- Joins a drain valve to a horizontal product line, so that the line can be emptied.
- Datum: the line's axis. The line is 104 x 2 mm tube with a round 66 mm opening in its side; the branch leaves squarely to the line, 30 degrees below horizontal.
- Valve: its flange has a neck of 70 mm outside and 66 mm bore, for a butt weld. The flange's back face lies 9 mm beyond the neck's end. M8 bolts stand 8 mm out of that face toward the line, and nuts 6.8 mm high are slipped over their ends.
- While the valve is shut, product stands still in the branch, so the valve belongs close to the line.
- Valve, drain bend and splash bell hang from this part: allow 150 N at a 150 mm lever.
- 6 bar, 95 C, steam at 130 C; 0.8 µm Ra or better inside.
- 80 a year.

The line should empty as far as it can, and little product should stand in front of the shut valve.

- **Bore:** 66 mm, the full size of the opening and of the valve's neck. At 30 degrees the opening's lower edge is 2.6 mm above the line's bottom; a narrower branch would leave more liquid behind.
- **Length:** the valve end lies 67 mm from the line's axis. The flange's back is then 67 + 9 - 52 = 24 mm from the line, while bolt end and nut need 8 + 6.8 = 14.8 mm.
- **Saddle:** the other end is milled to the line's 52 mm radius and sits on its outside, so nothing projects into the flow. What remains is 15 mm long at its shortest and 28.5 mm at its longest.
- **Strength:** 150 N x 150 mm over 7060 mm³ is 3 MPa, and pressure adds 0.6 x 33 / 2 = 10 MPa.
- **Making:** 70 x 2 mm dairy tube in 316L, sawn, milled, polished and passivated.

The part in FreeCAD (millimetres):

```python
"""Branch stub. Along z, saddled on a line along y."""

import FreeCAD as App
import Part
from FreeCAD import Vector

LINE_D = 104
BRANCH_REACH = 112
FLY_65_TUBE = 35
FLY_65_BORE = 33
FLY_65_NECK_END = 45

length = BRANCH_REACH - FLY_65_NECK_END
stub = Part.makeCylinder(FLY_65_TUBE, length).cut(Part.makeCylinder(FLY_65_BORE, length))

line = Part.makeCylinder(LINE_D / 2, 2 * LINE_D, Vector(0, 0, -LINE_D))
line = line.rotated(Vector(0, 0, 0), Vector(1, 0, 0), 90)
stub = stub.cut(line)

result = stub
Part.show(result)
```
